Dark surround for the lit visor in a toy robot's face. It joins a translucent blue polycarbonate lens to the head shell, and must not come out when a child presses or picks at it.

Datum: head's centre, x across, y up.
- Head: a spheroid, 37 in x and 34.8 in y and depth, with a 2 mm wall of ABS.
- Head's opening: sides x = ±25.4, brow y = 11.8, lower corners y = -18.6, chin curved down to -26.6. The brow dips to 5.1 in the middle, on a 7.3 radius.
- Lens: sides x = ±21.8, brow 6.9, dip to 0.7 on an 11.7 radius, lower corners -17.2, chin -23.7. Its face lies 0.8 below the head's curve; it goes in from behind and has a flange behind the frame at brow and chin.
- Both joints are cemented, with gaps of 0.05. The outlines above are the frame's own edges: the head's opening is 0.05 larger all round, and the lens 0.05 smaller. All of them taper by 0.6 degrees, narrowing to the front, and have their sizes 26.5 in front of the head's centre.
- 60,000 a year; an 850 mm drop.

Cement alone should not hold a piece that children pick at. The frame therefore goes in from behind and has a flange that stops it being pulled out. ABS bonds well to the head and is moulded in black, so it needs no paint.

Nothing stands behind the frame, so against a press only the cement holds it. The joint runs some 170 mm round the opening and is mostly over 2 mm deep. If just 30 mm of it took a push of 100 N, the shear would be 100 / (30 x 2) = 1.7 MPa; a sound cemented joint in ABS bears over 5. The cement must therefore run all the way round. A fall on the face pushes the same way and harder, so the 850 mm drops must include one.

The flange reaches 1.45 mm past the opening and is 1.3 mm thick. It stands only behind brow and chin, within 15 mm of the middle. With the 2 mm head wall and the cement, the frame's back lies 3.35 mm under the head's curve and gives the lens's flange its seat.

In front the frame stands 0.5 mm proud of the head, which hides small steps at the joint. From there its face slopes down to the sunken lens, so the lens's edge is shielded from scratches. Its middle is not: the lens is domed, and bulges some 2.4 mm past a straight edge laid from brow to chin, and over 3.5 mm beside the brow's dip.

The sides are 3.6 mm wide. Small flats blunt the rear corners, where the curved back would run out to a feather edge.

CAD program (CadQuery, mm):

```python
"""Visor frame."""

import math
import cadquery as cq

WALL = 2.0  # outer shells
FINE_DRAFT = 0.6  # the frame's outline and its opening
BOND = 0.05  # cement line
HEAD_HALF = 37
HEAD_R = 34.8
EAR_X = 33.3
VISOR_OUT, VISOR_IN, NOTCH_Z = (25.4, 11.8, 7.3, -18.6, -26.6), (21.8, 6.9, 11.7, -17.2, -23.7), 12.4
VISOR_BACK = 15
FRAME_PROUD = 0.5
FLANGE_HALF = 15
VISOR_FLANGE = 1.5
FLANGE_T = 1.3
LENS_SUNK = 0.8
FRAME_LANDS = [(20, 4, 16, 19.4), (14.4, -28, -10, 16.4)]


def drawn(outline, z0, z1, draft):
    """The outline, standing from z0 to z1 and narrowing toward z1 by the draft."""
    prism = outline.extrude(abs(z1 - z0), taper=draft)
    return (prism if z1 > z0 else prism.mirror("XY")).translate((0, 0, z0))


def slab(x0, x1, y0, y1, z0, z1, draft):
    outline = cq.Workplane("XY").center((x0 + x1) / 2, (y0 + y1) / 2).rect(abs(x1 - x0), abs(y1 - y0))
    return drawn(outline, z0, z1, draft)


def spheroid(along, across, cut=0.98):
    """A spheroid about x, without its poles, and its seam at -z."""
    x, z = along * cut, across * math.sqrt(1 - cut**2)
    angle = math.degrees(math.acos(cut))
    return (
        cq.Workplane("XZ")
        .moveTo(-x, 0)
        .lineTo(-x, -z)
        .ellipseArc(along, across, 180 + angle, 360 - angle)
        .lineTo(x, 0)
        .close()
        .revolve(360, (0, 0, 0), (1, 0, 0))
    )


def skull(grow=0.0):
    return spheroid(HEAD_HALF + grow, HEAD_R + grow)


def visor_plan(sizes, grow=0.0):
    half, brow, notch, corner, chin = sizes
    half, brow, notch, corner, chin = half + grow, brow + grow, notch - grow, corner - grow, chin - grow
    edge = math.sqrt(notch**2 - (NOTCH_Z - brow) ** 2)
    outline = (
        cq.Workplane("XY")
        .moveTo(half, corner)
        .lineTo(half, brow)
        .lineTo(edge, brow)
        .threePointArc((0, NOTCH_Z - notch), (-edge, brow))
        .lineTo(-half, brow)
        .lineTo(-half, corner)
        .threePointArc((0, chin), (half, corner))
        .close()
    )
    plan = cq.Face.makeFromWires(outline.val())
    plan = plan.fillet2D(2.2 + grow / 2, [v for v in plan.Vertices() if abs(v.X) < half - 1])
    return plan.fillet2D(1.4 + grow / 2, [v for v in plan.Vertices() if abs(v.X) > half - 0.01])


def visor_prism(sizes, grow=0.0):
    """It has its sizes where it passes the face."""
    return drawn(cq.Workplane(obj=visor_plan(sizes, grow + 0.12)), VISOR_BACK, HEAD_R + 3, FINE_DRAFT)


def visor_flange(sizes):
    """The flanges behind brow and chin."""
    return visor_prism(sizes, VISOR_FLANGE).intersect(
        slab(-FLANGE_HALF, FLANGE_HALF, -HEAD_R, HEAD_R, VISOR_BACK, HEAD_R, 3)
    )


FRAME_BACK = WALL + BOND + FLANGE_T


def corner_lands(lands):
    """Flats that blunt the frame's rear corners, where the curve would end in a feather edge."""
    return [slab(side * x, side * EAR_X, low, high, z, 0, -5) for x, low, high, z in lands for side in (1, -1)]


def respline(wire, place):
    """The wire with each edge redrawn as a spline through seven of its points, moved by place."""
    return cq.Wire.assembleEdges(
        [
            cq.Edge.makeSpline(
                [place(edge.positionAt(k / 6)) for k in range(7)],
                parameters=[float(k) for k in range(7)],
            )
            for edge in wire
        ]
    )


def visor_bevel():
    """The frame's face slopes down to the lens."""
    def on_skull(sizes, grow, proud):
        a, r = HEAD_HALF + proud, HEAD_R + proud
        lift = lambda p: cq.Vector(p.x, p.y, r * math.sqrt(1 - (p.x / a) ** 2 - (p.y / r) ** 2))
        return respline(visor_plan(sizes, grow).outerWire(), lift)

    def flat(wire, z):
        return respline(wire, lambda p: cq.Vector(p.x, p.y, z))

    low, high = on_skull(VISOR_IN, -0.4, -LENS_SUNK), on_skull(VISOR_OUT, -0.5, FRAME_PROUD + 0.3)
    loft = cq.Solid.makeLoft([flat(low, VISOR_BACK), low, high, flat(high, HEAD_R + 3)], True)
    return cq.Workplane(obj=loft)


frame = skull(FRAME_PROUD).intersect(visor_prism(VISOR_OUT))
frame = frame.union(skull(-WALL - BOND).intersect(visor_flange(VISOR_OUT)))
for tool in [skull(-FRAME_BACK), visor_prism(VISOR_IN), *corner_lands(FRAME_LANDS)]:
    frame = frame.cut(tool)
frame = frame.cut(visor_bevel())

result = frame
```
